Behind the roller of a vacuuming robot, a flexible lip has to stop the dirt that the roller throws back and hold it in the suction mouth. Take the robot's centre as datum, rearward positive, and heights from the floor. The lip is fixed under a flat seat at height 6 mm, which runs from 55 to 65 mm; ahead of it the guard's sole steps down to 4 mm. Four screws with 4.2 mm heads sit at 60 mm, 22 and 64 mm either side of the middle, on 3.2 mm shoulders that stand 1 mm below the seat. The mouth is 147 mm wide. The roller is 39 mm across, with its axis at 38 mm, height 19.5 mm. The lip should come within 1 mm of a hard floor, yet give way to carpet and sills. 200,000 a year.

A rigid edge so near the floor would catch on every sill, so the lip is TPE, injection moulded in one strip 150 mm long. That covers the mouth with 1.5 mm to spare at each end.

Its flange is 1.2 mm thick and has four 3.2 mm holes that fit over the shoulders. As these are 1 mm long, the screws squeeze the rubber by 0.2 mm and no more: it is held firmly but does not bulge between them.

The blade starts just behind the sole's step and leans forward to 52.5 mm, where it ends 0.6 mm above the floor. Leaning toward the roller, it leads dirt back into the mouth. It thins from 1.4 mm under the flange to 1 mm at its tip, which makes it more supple. A sill still bends it most at its root, where the lever is longest. It stays more than 2 mm clear of the roller.

The part in CadQuery (millimetres):

```python
"""Guard lip."""

import cadquery as cq

SIDES = (1, -1)
SHOULDER_D = 3.2
CHAMBER_X = 75
GUARD_Z = 4
LIP_SCREWS = (22, 64)
LIP_Y = 60

LIP_SEAT, LIP_T = GUARD_Z + 2, 1.2

lip = (
    cq.Workplane("YZ")
    .polyline([
        (63.5, LIP_SEAT),
        (55.2, LIP_SEAT),
        (52.5, 0.6),
        (53.5, 0.6),
        (56, LIP_SEAT - LIP_T),
        (63.5, LIP_SEAT - LIP_T),
    ])
    .close()
    .extrude(CHAMBER_X, both=True)
)

screw_holes = (
    cq.Workplane("XY", origin=(0, 0, LIP_SEAT - 2))
    .pushPoints([(s * x, LIP_Y) for x in LIP_SCREWS for s in SIDES])
    .circle(SHOULDER_D / 2)
    .extrude(2)
)

result = lip.cut(screw_holes)
```
